Students open the electronics box of this walking robot many times a term, so its cover must come off by hand and go back without tools.

The box has only two walls, front and rear. Taking the middle of the box as datum, their outer faces lie 89 mm forward and 89 mm back. Both are 105 mm wide and have level top edges. Just inside each wall, in the middle, a hook-and-loop pad of 30 x 8 mm lies level with the wall's top and holds the cover down. The sides of the box stay open for leads.

The cover bears no load beyond a hand pressing it onto its pads. It sits at the top of a robot that is already too heavy, so keep it light. Dry rooms, 25 robots a year, one cover each.

A flat sheet is enough, because the wall tops and the pads lie at one level. I make it 105 x 178 mm, flush with the outer faces of both walls.

The material follows from the mass. At 4 mm thick, acrylic would come to about 89 g (105 x 178 x 4 mm at 1.19 g/cm³). Rigid foam board of the same thickness is a small fraction of that and still spans the box under a pressing hand. It is cut with a sharp knife along a steel rule and needs no tooling. Keep it off the laser: the beam melts the polystyrene core back from its paper faces and can set it alight.

The lower face stays plain, so the pads can stick anywhere along its middle. There is no handle: with the sides open, fingers reach under the long edges.

The four corners are clipped by 10 mm, since a sharp corner of foam board crushes at the first knock. The ends of the wall tops show there, which does no harm.

CAD program (OpenSCAD, mm):

```openscad
// Lid.

$fn = 96;

BOX_W = 105;
BOX_FRONT = -78;
BOX_REAR = 100;
BOARD_T = 4;
LID_CLIP = 10;

module outline() {
    x = BOX_W / 2;
    y = (BOX_REAR - BOX_FRONT) / 2;
    polygon([
        [x, y - LID_CLIP],
        [x - LID_CLIP, y],
        [-x + LID_CLIP, y],
        [-x, y - LID_CLIP],
        [-x, -y + LID_CLIP],
        [-x + LID_CLIP, -y],
        [x - LID_CLIP, -y],
        [x, -y + LID_CLIP]
    ]);
}

module lid() {
    linear_extrude(BOARD_T)
        outline();
}

lid();
```
